This is the rigid, bent arm between a toy robot's left shoulder ball and its glove. Put the origin at the elbow, x along the forearm toward the hand, and the ball's centre at (−18.1, 25.8, 0) mm. The ball is a two-part shell, 19.5 mm in outside radius and 1.5 mm thick, that closes round the arm. Its opening is 17.5 mm across with two flats 16 mm apart, square to the direction (−0.39, −0.28, 0.88). The glove, also in two halves, grips a 25 mm round wrist from x = 11 to 24 mm. It has two opposite pockets for x = 21.9 to 24.1 mm, 6.2 mm wide, on a line turned 39.5° from y toward −z. A child may pull the hand with 70 N along x. The arm is seen from all sides and kept light; 100,000 a year.

Both neighbours close round the arm, so it needs no screws of its own. I mould it in one piece of ABS, with the elbow's 55° turn built in.

At the ball, a neck with two flats stops rotation. A 22 mm flange inside and the 19 mm upper arm outside trap the shell between them.

At the hand, two lugs 6 mm wide and 2.1 mm thick reach 16.5 mm from the axis and take both pull and twist. Each carries 35 N about 2 mm from its root: 35 × 2 / (6 × 2.1² / 6) = 16 MPa, which ABS bears. The cuff flares to 27 mm just before the glove, and a round cap marks the elbow.

Cores from the wrist and the shoulder hollow the arm, because a solid 23 mm elbow would sink. The forearm's wall is about 1.7 mm near the elbow and 1.9 mm at the wrist.

The model, in build123d:

```python
"""Left arm."""

import math
from build123d import *

WALL = 1.7
THIN = 1.5
DRAFT, BORE_DRAFT = 0.8, 0.6
PLAY = 0.1  # a side, between mouldings that are fixed to each other
LEFT = -1
SHOULDER_Y = 59.5
SHOULDER_Z = 129.5
BALL_R = 19.5
UPPER_ARM, SPREAD, DROOP = 31.5, 36, 15
TOE_IN, RISE, LEAN = 14, 9, 29
ARM_D, ELBOW_D, CUFF_D, WRIST_D = 19, 23, 27, 25
ELBOW_CAP = (-1.8, -3.5, 9.5)  # middle, in the elbow's plane, and radius
ARM_NECK, ARM_FLATS, ARM_FLANGE = 17.5, 16, 22
GLOVE = [(11, 15.5, 14.8, 14.4), (20, 20.2, 15.5, 14.2), (32, 23.3, 15.5, 13.8), (44, 24.9, 14.8, 13.4), (53, 24, 13.2, 12.4), (59, 17.5, 10.4, 10), (62.5, 9, 6, 6)]  # along, half height, back, palm
LUG_X, LUG_T, LUG_W, LUG_REACH = 22, 2, 6, 16.5
X, Y, Z = Vector(1, 0, 0), Vector(0, 1, 0), Vector(0, 0, 1)


def sin(degrees):
    return math.sin(math.radians(degrees))


def cos(degrees):
    return math.cos(math.radians(degrees))


def tan(degrees):
    return math.tan(math.radians(degrees))


def brick(x, y, z):
    """A plain box between the limits x, y and z."""
    x, y, z = sorted(x), sorted(y), sorted(z)
    return Solid.make_box(x[1] - x[0], y[1] - y[0], z[1] - z[0], Plane(origin=(x[0], y[0], z[0])))


def post(at, way, d, length, draft=DRAFT):
    """A round post or core pin, d across where it starts, that widens along its way by the draft."""
    plane = Plane(origin=at, z_dir=way)
    return Solid.make_cone(d / 2, d / 2 + length * tan(draft), length, plane) if draft else Solid.make_cylinder(d / 2, length, plane)


def blade(at, way, across, wide, thick, length, draft=DRAFT, corner=0.0):
    """A rib or pocket, wide by thick where it starts, that widens along its way by the draft."""
    with BuildPart() as rib:
        for run in (0, length):
            grow = run * tan(draft)
            with BuildSketch(Plane(origin=at, x_dir=across, z_dir=way).offset(run)):
                if corner:
                    RectangleRounded(wide + 2 * grow, thick + 2 * grow, corner + grow)
                else:
                    Rectangle(wide + 2 * grow, thick + 2 * grow)
        loft(ruled=True)
    return rib.part


def shoulder_plane(side):
    """At the ball's centre: z outward along the shoulder's axis, x toward the elbow."""
    return Plane(origin=(0, side * SHOULDER_Y, SHOULDER_Z), x_dir=(-cos(DROOP), 0, -sin(DROOP)), z_dir=Y * side)


def arm_frames(side):
    """The hand's plane (x along the fingers, y toward the thumb or, on the left, away from it) and the elbow's plane."""
    ball = shoulder_plane(side)
    upper = ball.x_dir * cos(SPREAD) + ball.z_dir * sin(SPREAD)
    elbow = ball.origin + upper * UPPER_ARM
    fore = Vector(-cos(TOE_IN) * cos(RISE), -side * sin(TOE_IN), cos(TOE_IN) * sin(RISE))
    level = (Z.cross(fore) * -side).normalized()
    back = level * cos(LEAN) + fore.cross(level) * -side * sin(LEAN)
    return Plane(origin=elbow, x_dir=fore, z_dir=back), Plane(origin=elbow, x_dir=fore, z_dir=upper.cross(fore))


UPPER_WAY = Vector(cos(SPREAD), 0, sin(SPREAD))
ARM_STOP = math.sqrt((BALL_R + PLAY / 4) ** 2 - (ARM_FLATS / 2) ** 2)  # from the ball's centre to the arm's shoulder, and to its flange
FLANGE_AT = math.sqrt((BALL_R - THIN - PLAY / 4) ** 2 - (ARM_FLANGE / 2) ** 2)


def arm_neck(start, length, grow=0.0, slot=0.0):
    """In the ball's frame: the arm's neck with two flats. Drawn out by slot, it is the outer half's notch."""
    with BuildPart() as neck:
        with BuildSketch(Plane(origin=UPPER_WAY * start, x_dir=Y, z_dir=UPPER_WAY)):
            Circle(ARM_NECK / 2 + grow)
            if slot:
                Rectangle(ARM_NECK + 2, slot, align=(Align.CENTER, Align.MAX))
            Rectangle(ARM_FLATS + 2 * grow, 60, mode=Mode.INTERSECT)
        extrude(amount=length)
    return neck.part


def arm_parts(side):
    """In the elbow's plane: the ball's frame, the way from the ball to the elbow, and the hand's frame."""
    hand, elbow = arm_frames(side)
    ball = elbow.location.inverse() * shoulder_plane(side).location
    return ball, -ball.position.normalized(), elbow.location.inverse() * hand.location


def arm_cores(side):
    """What two side cores leave hollow, from the wrist and from the shoulder. Each forms one wall of the slanted upper arm.."""
    _, way, _ = arm_parts(side)
    lower, upper = (blade(Z.cross(way) * s * 12 - way * 2, -way, Z, ARM_FLATS - 3, ARM_NECK + 20.5, 60, BORE_DRAFT, 6.4) for s in (1, -1))
    with BuildPart() as fore:
        add(post((2 - ELBOW_D / 2, 0, 0), X, ELBOW_D - 2.8, 60))
        fillet(fore.faces().sort_by(Axis.X)[0].edges(), 8.4)
        add(post((-20, 0, 0), X, ELBOW_D - 3.3, 20) & lower)
    return fore.part, blade((6, 15.4, 0), -X, Y, 8.2, 11.6, 60, BORE_DRAFT, 0.6) & upper


def drafted_disc(at, way, d, thick, true_at, both=True):
    """A disc across a mould's parting: its first face, or both, are cones of 3 degrees, at their size on the diameter true_at."""
    apex, rim = -true_at / 2 * tan(3), (d - true_at) / 2 * tan(3)
    with BuildPart() as disc:
        with BuildSketch(Plane.XZ):
            Polygon((0, apex), (d / 2, rim), (d / 2, thick - rim * both), (0, thick - apex * both), align=None)
        revolve(axis=Axis.Z)
    return Plane(origin=at, z_dir=way).location * disc.part


side = LEFT

ball, way, hand = arm_parts(side)
centre = ball.position
with BuildPart() as limb:
    with BuildSketch():
        with BuildLine():
            wrist = Polyline((-ELBOW_D / 2 - 0.5, 0), (LUG_X + LUG_T, 0), (LUG_X + LUG_T, WRIST_D / 2), (GLOVE[0][0] - 0.2, WRIST_D / 2), (GLOVE[0][0] - 0.5, CUFF_D / 2))
            Spline(wrist @ 1, (5, ELBOW_D / 2 + 0.8), (0, ELBOW_D / 2 + 0.4), (-9, 8), wrist @ 0, tangents=((-1, -0.3), (0, -1)))
        make_face()
    revolve(axis=Axis.X)
    add(Solid.make_sphere(ELBOW_CAP[2], Plane(origin=ELBOW_CAP[:2], x_dir=Y, z_dir=Z)))
    add(drafted_disc(centre + way * ARM_STOP, way, ARM_D, UPPER_ARM - ARM_STOP - 0.3, ARM_FLATS))
    add(drafted_disc((LUG_X - PLAY, 0, 0), X, 2 * LUG_REACH, LUG_T + PLAY, WRIST_D, False) & hand * brick((0, 30), (-30, 30), (-LUG_W / 2, LUG_W / 2)))  # lugs in the glove
    add(ball * arm_neck(FLANGE_AT - 1, 8))
    add(drafted_disc(centre + way * FLANGE_AT, -way, ARM_FLANGE, WALL, ARM_FLANGE))  # flange in the ball
    for core in arm_cores(side):
        add(core, mode=Mode.SUBTRACT)

result = limb.part
```
